Two upright cheeks join a pallet truck's fork carriage to its mast rollers. Datum: floor with forks down; y forward from the posts' backs.

- Join for good to the steel heel plate's front face, y = −12, up to z = 300, and to a yoke, y = −0.6 to 56.6, z = 612 to 644.
- Hold two M16 roller studs at y = 28, z = 302 and 508. Side load at the upper one: 3.7 kN, 6.1 in a turn.
- Hold a 40 mm shaft at (28, 100) against turning; 40 kN, horizontal. An 8 mm hole in the heel plate gives access.
- Carry a sheet guard on the plane y = −12, by M6 screws at z = 340 and 620.
- Signal the last 5 mm at each end of a 120 mm lift to fixed switches at y = 59: z = 545 left, 535 right; range 4 mm.
- A bulkhead stands at y = 66.
- 600 a year.

Side load bends the cheek flatwise just above the heel plate, and that sets the thickness. I take 19 mm S355. But the lower stud hole leaves only 53 mm of the 69 mm width there. Standing alone, the cheek would see 6,100 × 206 / (53 × 19² / 6) = 394 MPa in a turn, 14% over the steel's yield of 345 MPa. It needs the yoke, which ties both cheeks into a frame 312 mm high above the heel plate, loaded at two thirds of that height. With a rigid yoke, the moment at the loaded cheek's foot is 2/27 of load times height if the yoke stays put, and 5/27 more as it sways and the other cheek takes half: 6,100 × 312 × 7/27 = 493,000 N mm. That gives 493,000 / (53 × 19² / 6) = 155 MPa, and the yoke's own give adds some 10 MPa, so S355 holds. But the heel plate grips the cheek by its rear edge only, which crowds the stress there, so this spot must still be strain-gauged before release.

The blank is laser-cut. The stud holes are finished in one set-up so that the rollers line up; the shaft's bores are reamed in line after welding. At 40 kN the shaft presses on its bore with 40,000 / (40 × 19) = 53 MPa. An M6 set screw from the rear edge holds it, on the side that bears no load.

The front edge runs at y = 57, 2 mm from the switches. A notch 8 mm deep, from z = 420 to 540, takes the steel out of their range in mid-stroke. With the switches 10 mm apart in height, the same notch marks "down" on one cheek and "up" on the other, so both cheeks are one piece.

The model, in FreeCAD:

```python
"""Carriage cheek, drawn flat: x is the brief's y, y is the brief's z, and the thickness runs along z."""

import math

import FreeCAD as App
import Part
from FreeCAD import Vector

T19 = 19.05
PX = Vector(1, 0, 0)
PZ = Vector(0, 0, 1)
MAST_Y = 28
STROKE = 120
HEEL_Y = -12
GUARD_SCREWS = (340, 620)
CHEEK_T = T19
CHEEK_FRONT = 57
CHEEK_EYE = 35
ROLLER_ZS = (302, 508)
FLAG_LOW = 420  # notch in the cheeks that the stroke switches read
YOKE_Z = 612
YOKE_H = 31.75
CRANK_Z = 100
SHAFT_D = 40


def outline(*corners):
    """A polygon; a third number rounds that corner."""
    points = [Vector(c[0], c[1], 0) for c in corners]
    count = len(points)
    bends = []
    for i, corner in enumerate(corners):
        p = points[i]
        if len(corner) > 2 and corner[2]:
            r = corner[2]
            back = (points[i - 1] - p).normalize()
            ahead = (points[(i + 1) % count] - p).normalize()
            half = back.getAngle(ahead) / 2
            reach = r / math.tan(half)
            middle = p + (back + ahead).normalize() * (r / math.sin(half) - r)
            bends.append((p + back * reach, middle, p + ahead * reach))
        else:
            bends.append((p, None, p))
    edges = []
    for i, (start, middle, end) in enumerate(bends):
        if middle is not None:
            edges.append(Part.Arc(start, middle, end).toShape())
        edges.append(Part.LineSegment(end, bends[(i + 1) % count][0]).toShape())
    return Part.Face(Part.Wire(edges))


def holes(shape, d, *places):
    """Through holes along z."""
    for x, y in places:
        shape = shape.cut(Part.makeCylinder(d / 2, CHEEK_T + 2, Vector(x, y, -1), PZ))
    return shape


def bores(shape, d, depth, *places):
    """Holes of that depth, each going in along x from its place."""
    for place in places:
        shape = shape.cut(Part.makeCylinder(d / 2, depth, place, PX))
    return shape


flag, low, eye, top = CHEEK_FRONT - 8, CRANK_Z - CHEEK_EYE, MAST_Y + CHEEK_EYE, YOKE_Z + YOKE_H + 8
cheek = outline((HEEL_Y, low), (eye, low, 30), (eye, CRANK_Z + 40, 30), (CHEEK_FRONT, CRANK_Z + 70, 30), (CHEEK_FRONT, FLAG_LOW), (flag, FLAG_LOW, 4), (flag, FLAG_LOW + STROKE, 4),
                (CHEEK_FRONT, FLAG_LOW + STROKE), (CHEEK_FRONT, top, 6), (HEEL_Y, top, 6)).extrude(PZ * CHEEK_T)
cheek = holes(cheek, SHAFT_D, (MAST_Y, CRANK_Z))
cheek = holes(cheek, 16, *[(MAST_Y, z) for z in ROLLER_ZS])
cheek = bores(cheek, 6, MAST_Y - HEEL_Y, Vector(HEEL_Y, CRANK_Z, CHEEK_T / 2))  # on the side of the bore that bears no load
cheek = bores(cheek, 6, 14, *[Vector(HEEL_Y, z, CHEEK_T / 2) for z in GUARD_SCREWS])

result = cheek
Part.show(result)
```
